The bonnet clamps the inner parts of a gas valve into its body and guides a moving tube. Datum: top face of the flange it presses on; heights upward along the valve's axis.

- Body thread M22 × 1, open at the top, ending at 5.75.
- Flange 20.9 mm across; a cup 18 mm across stands 8.8 high on it and must not be touched.
- Tube 13.9 mm across above 10.5, moving 0.04 mm. It must be centred without metal rubbing, on bought rubber rings, 13.5 × 1.5.
- Spanner flats on the tube start at 60 and stay free.
- Tightening torque 35 N·m, about 10 kN of clamp force.
- A sensor 20 mm to one side rises to 11.3; the tightening tool must pass over it.
- A bracket wall stands 11.5 mm from the axis, above the body.

Dry side. 1,500 a year.

Everything here is round about one axis except the hexagon, so the bonnet is turned from 303 bar and the flats are milled.

A skirt bored 18.2 mm wide and 10 mm deep passes over the cup, so the end face presses only on the flange. The weakest place for the torque is the run-out neck above the thread, 20.7 mm outside and 18.2 inside: 35 N·m gives about 50 MPa of shear there.

The hexagon, 19 mm across flats, starts at 15.5, so a spanner clears the sensor by 4 mm. It ends at 22.5, between two ring grooves, where the wall is full.

Three grooves, at 13.5, 24 and 34.5, hold the rubber rings. Their 16.3 mm diameter leaves 1.2 mm for a 1.5 mm section, a squeeze of 20%. The rings can flex through 0.04 mm instead of sliding. The 14 mm bore stays 0.05 mm off the tube. At 38 mm long, the bonnet ends well below the tube's flats.

The model, in OpenSCAD:

```openscad
// Bonnet.

$fn = 96;

VALVE_TAP_D = 22;
BONNET_L = 38;
BONNET_BORE = 14;
BONNET_AF = 19;
SLEEVE_D = 18.5;
SKIRT_BORE = 18.2;
SKIRT_DEEP = 10;
BONNET_THREAD_L = 7.5;
BONNET_NECK = 20.7;
BONNET_NECK_W = 2;
BONNET_CHAMFER = 0.6;
BONNET_D = 21.6;
BONNET_HEX = [15.5, 22.5];  // the hexagon lies between two glands, and its spanner passes over the sensor
GLANDS = [13.5, 24, 34.5];
GLAND_D = 16.3;
GLAND_W = 2;
eps = 0.01;

module rod(d, z0, z1) {
    translate([0, 0, z0])
        cylinder(d = d, h = z1 - z0);
}

// What is cut away round a hexagon.
module flats(across) {
    difference() {
        circle(across);
        circle(across / 2 / cos(30), $fn = 6);
    }
}

module body() {
    difference() {
        union() {
            cylinder(d1 = VALVE_TAP_D - 2 * BONNET_CHAMFER, d2 = VALVE_TAP_D, h = BONNET_CHAMFER);
            rod(VALVE_TAP_D, BONNET_CHAMFER, BONNET_THREAD_L);
            rod(BONNET_NECK, 0, BONNET_HEX[1]);
            rod(BONNET_D, BONNET_THREAD_L + BONNET_NECK_W, BONNET_HEX[1]);
        }
        translate([0, 0, BONNET_HEX[0]])
            linear_extrude(BONNET_L)
                flats(BONNET_AF);
    }
    rod(SLEEVE_D, 0, BONNET_L);
}

difference() {
    body();
    rod(BONNET_BORE, -eps, BONNET_L + eps);
    rod(SKIRT_BORE, -eps, SKIRT_DEEP);
    for (z = GLANDS)
        rod(GLAND_D, z - GLAND_W / 2, z + GLAND_W / 2);
}
```
